- Fixed, water-cooled spindle body of a levitated vacuum pump, 400 a year. It holds motor and magnetic bearings inside a spinning bell.
- Datum: underside of the base's insulating ring; up positive; feedthrough toward −y; angles from +x; mm.
- Base: 110 bore, +3 to +27; 175 recess below; six M6 on 160, from 0°.
- Motor and magnets: 89.94 outside, +9 to +179.
- Bearing cap: joint +182, 89.94 spigot, six M4 on 99.
- Bell: 109.5 bore above +147; purge nitrogen leaves inside it.
- Lower bearing carrier: 95 flange against −5, 59.94 spigot; M5 on 84 at 100°, 170°, 290°, 340°.
- Four 6.4 lead liners on 84, from 45°.
- Cooling tube: 6, loop radius 70, ends toward 29°.
- Feedthrough: face y −58.5, height −81, 25.84 shell; M4 ±15.5 square.
- Purge block: face y +58.5, height −41, gas hole −44.5; M4 ±15.5 sideways.
- Cover: joint −102, 96.84 spigot, six M4 on 113.
- Vacuum inside.

Motor heat has to reach the water, so the column is one piece of aluminium 6061-T6 with no joint between its bore and the tube's groove. It is turned and bored from both ends toward a 14 mm web. The motor and magnets stand on the web, and the lower bearing hangs from it on four M5 threads.

The upper wall is 9 mm thick, from a 90 mm bore to 108 mm outside. That leaves (109.5 − 108) / 2 = 0.75 mm to the bell, a narrow gap that the nitrogen sweeps to keep process gas out.

The cooling tube lies in a groove 6.5 mm wide and 6 mm deep under the flange, so its loop is fully sunk. The flange is 172 mm across and stays 1.5 mm clear of the hot base's recess.

Four 6.5 mm holes through the web take the leads down at the wall, away from the shaft. Below it, the 97 mm bore lets the 95 mm carrier in. Two flats on the outside give feedthrough and purge block even sealing faces.

The part in FreeCAD (millimetres):

```python
"""Column. z = 0 is the cover joint, 102 below the brief's datum.

Levels named _Z or _TOP count from the cover's underside, 9 lower.
"""

import math
import FreeCAD as App
import Part
from FreeCAD import Vector

UP, DOWN = Vector(0, 0, 1), Vector(0, 0, -1)
PITCH = {3: 0.5, 4: 0.7, 5: 0.8, 6: 1, 8: 1.25, 16: 2}
CLEAR = {3: 3.4, 4: 4.5, 5: 5.5, 6: 6.6, 8: 9, 16: 17}
SLIP = 0.16


def steps(z, *lengths):
    """Points (r, z) of a stepped face, from z upward: each (diameter, where it ends)."""
    starts = [z] + [top for _, top in lengths]
    return [(d / 2, at) for (d, top), start in zip(lengths, starts) for at in (start, top)]


def turned(outside, bore):
    """A half section on its own origin."""
    z = outside[0][1]
    points = [Vector(r, 0, at - z) for r, at in outside + bore[::-1]]
    return Part.Face(Part.makePolygon(points + points[:1]))


def circle(pcd, n, start=0):
    angles = [math.radians(start + 360 * k / n) for k in range(n)]
    return [(pcd / 2 * math.cos(a), pcd / 2 * math.sin(a)) for a in angles]


def level(points, z):
    return [Vector(x, y, z) for x, y in points]


COVER_H = 9
SEAL_H = 1.9
POT_D = 124
POT_BORE = 97
COVER_SEAL_D = 103.4
COVER_BOLTS = circle(113, 6)
SEAT_Z, SEAT_H, SEAT_D, SPIGOT_D, SPIGOT_TOP, SEAT_BOLTS = 99, 12, 172, 110, 124, circle(160, 6)
WEB_Z, WEB_TOP, WEB_BORE, COLUMN_D, COLUMN_BORE, COLUMN_TOP, CAP_BOLTS = 106, 120, 60, 108, 90, 293, circle(99, 6)
TIE_BOLTS = [circle(84, 1, a)[0] for a in (100, 170, 290, 340)]  # uneven, to clear the plug inside the feedthrough, and to let the axial magnets under the lower bearing carrier go in one way only
DUCT_R = 42
DUCT_AS = range(45, 360, 90)
DUCT_D = 6.5
DUCTS = [circle(2 * DUCT_R, 1, a)[0] for a in DUCT_AS]
POT_FLAT = 58.5
FEED_Z = 30
FEED_D = 26
PAD_BOLT = 15.5
FEED_BOLTS = [(x, y) for x in (-PAD_BOLT, PAD_BOLT) for y in (-PAD_BOLT, PAD_BOLT)]
COLUMN = turned(steps(COVER_H, (POT_D, SEAT_Z), (SEAT_D, SEAT_Z + SEAT_H), (SPIGOT_D - SLIP, SPIGOT_TOP), (COLUMN_D, COLUMN_TOP)),
                steps(COVER_H, (COVER_SEAL_D, COVER_H + SEAL_H), (POT_BORE, WEB_Z), (WEB_BORE, WEB_TOP), (COLUMN_BORE, COLUMN_TOP)))
WATER_A = 119  # from -y; 29 from +x, as in the brief
TUBE_D = 6
LOOP_GROOVE = TUBE_D + 0.5
LOOP_R = 70
LOOP_RELIEF = (60, 15)
PURGE_Z = 70
BLOCK_FOOT_D = 39
GALLERY_D = 4
GALLERY_Y = 3.5
BLOCK_BOLTS = [(-PAD_BOLT, 0), (PAD_BOLT, 0)]
FEED_PORT, FEED_IN = Vector(0, -POT_FLAT, FEED_Z - COVER_H), Vector(0, 1, 0)
PURGE_PORT, PURGE_IN = Vector(0, POT_FLAT, PURGE_Z - COVER_H), Vector(0, -1, 0)
POT_WALL = 16
PAD_H = BLOCK_FOOT_D + 1
COLUMN_TAPS = [([PURGE_PORT + Vector(x, 0, y) for x, y in BLOCK_BOLTS], PURGE_IN, 4, 7.2),
               ([FEED_PORT + Vector(x, 0, y) for x, y in FEED_BOLTS], FEED_IN, 4, 7.2),
               (level(COVER_BOLTS, 0), UP, 4, 9),
               (level(CAP_BOLTS, COLUMN_TOP - COVER_H), DOWN, 4, 15)]


def hole(shape, points, direction, d, depth):
    return shape.cut([Part.makeCylinder(d / 2, depth, p, direction) for p in points])


def core_depth(d, depth):
    return depth + 3 * PITCH[d]


def tapped(shape, points, direction, d, depth):
    shape = hole(shape, points, direction, d, depth)
    return hole(shape, points, direction, d - PITCH[d], core_depth(d, depth))


part = COLUMN.revolve(Vector(0, 0, 0), UP, 360)
seat = SEAT_Z - COVER_H
web = WEB_Z - COVER_H

# the cooling loop's groove
r = LOOP_GROOVE / 2
top = seat + TUBE_D
inner, outer = Vector(LOOP_R - r, 0, top - r), Vector(LOOP_R + r, 0, top - r)
sides = Part.makePolygon([inner, Vector(LOOP_R - r, 0, seat - TUBE_D), Vector(LOOP_R + r, 0, seat - TUBE_D), outer])
crown = Part.Arc(outer, Vector(LOOP_R, 0, top), inner).toShape()
groove = Part.Face(Part.Wire(sides.Edges + [crown]))
part = part.cut(groove.revolve(Vector(0, 0, 0), UP, 360))

length, width = LOOP_RELIEF
r = width / 2
x = length / 2 - r
a, b = Vector(-x, -LOOP_R - r, seat), Vector(x, -LOOP_R - r, seat)
c, d = Vector(x, -LOOP_R + r, seat), Vector(-x, -LOOP_R + r, seat)
slot = Part.Wire([
    Part.LineSegment(a, b).toShape(),
    Part.Arc(b, Vector(length / 2, -LOOP_R, seat), c).toShape(),
    Part.LineSegment(c, d).toShape(),
    Part.Arc(d, Vector(-length / 2, -LOOP_R, seat), a).toShape(),
])
relief = Part.Face(slot).extrude(Vector(0, 0, TUBE_D))
relief.rotate(Vector(0, 0, 0), UP, WATER_A)
part = part.cut(relief)

part = part.cut(Part.makeBox(POT_D, 10, 2 * (FEED_Z - COVER_H), Vector(-POT_D / 2, -POT_FLAT - 10, 0)))
part = part.cut(Part.makeBox(POT_D, 10, PAD_H, Vector(-POT_D / 2, POT_FLAT, PURGE_PORT.z - PAD_H / 2)))
part = hole(part, [FEED_PORT], FEED_IN, FEED_D, POT_WALL)
part = hole(part, [PURGE_PORT - Vector(0, 0, GALLERY_Y)], PURGE_IN, GALLERY_D, POT_WALL)
part = hole(part, level(SEAT_BOLTS, seat), UP, CLEAR[6], SEAT_H)
part = hole(part, level(TIE_BOLTS, web), UP, 5, WEB_TOP - WEB_Z)
part = hole(part, level(DUCTS, web), UP, DUCT_D, WEB_TOP - WEB_Z + 1)
for tap in COLUMN_TAPS:
    part = tapped(part, *tap)

result = part.removeSplitter()
Part.show(result)
```
